Two of these carry the cell holder of a small robot above its circuit board, so we need 120,000 a year.

Measure from the board's top face, on the part's own axis. Below is an M3 thread, flush with that face and 3.6 mm long. The holder's underside is at 16.5 mm, and an M3 countersunk screw comes down through it to 4.25 mm below that level. Teachers take this screw out to reach the motors; the part must then stay on the board.

At one of the two, plug housings stand 3.2 mm to either side of the axis, up to 9.8 mm high. A hand may push the holder sideways, which puts 5 N on each part at 29.5 mm above the board. Pushing a cell in adds 30 N downward. Use is indoors and dry.

The part is a spacer with a male thread below and a female one above. Brass C360 turns fast and threads cleanly, which suits 120,000 pieces from bar.

Hexagon bar gives a spanner its grip with no milling. At 5 mm across flats it is 5.8 mm across corners and turns freely between the plug housings, 6.4 mm apart. A 6 mm bar would be 6.9 mm and would jam.

The body is 16.5 mm long, with its ends chamfered to 4.8 mm. The M3 stud is 4.5 mm long and passes right through the thread in the board. A 2.3 mm neck under the shoulder lets the shoulder seat flat. It is also the weakest section: 5 N x 29.5 mm gives about 124 MPa there, even with no help from the shoulder.

The top is tapped 6 mm deep in an 8 mm hole, so the screw never bottoms. Thread locker on the stud keeps the post in place when the screw is undone.

The model, in OpenSCAD:

```openscad
// Post.

$fn = 96;

post_af = 5;
post_h = 16.5;
post_chamfer_d = 4.8;

// M3 in the top
post_thread_d = 3;
post_thread_l = 6;
post_core = 2.5;
post_core_l = 8;
post_sink_d = 3.4;

// an M3 stud below, in a solder nut
stud_l = 4.5;
stud_neck_d = 2.3;
stud_neck_l = 1.2;
stud_tip_d = 2.2;

eps = 0.01;

module hex_body() {
    flat = post_chamfer_d / 2;
    intersection() {
        linear_extrude(post_h)
            circle(r = post_af / 2 / cos(30), $fn = 6);
        rotate_extrude()
            polygon([
                [0, 0], [flat, 0], [flat + 1, 1],
                [flat + 1, post_h - 1], [flat, post_h], [0, post_h]
            ]);
    }
}

module stud() {
    major = post_thread_d / 2;
    neck = stud_neck_d / 2;
    tip = stud_tip_d / 2;
    rotate_extrude()
        polygon([
            [0, eps], [0, -stud_l], [tip, -stud_l],
            [major, major - tip - stud_l], [major, -stud_neck_l],
            [neck, -stud_neck_l], [neck, eps]
        ]);
}

module threaded_hole() {
    sink = post_sink_d / 2;
    translate([0, 0, -post_thread_l])
        cylinder(h = post_thread_l + eps, d = post_thread_d);
    // 90 degree countersink
    translate([0, 0, -sink])
        cylinder(h = sink + eps, r1 = 0, r2 = sink + eps);
    translate([0, 0, -post_core_l])
        cylinder(h = post_core_l + eps, d = post_core);
}

difference() {
    union() {
        hex_body();
        stud();
    }
    translate([0, 0, post_h])
        threaded_hole();
}
```
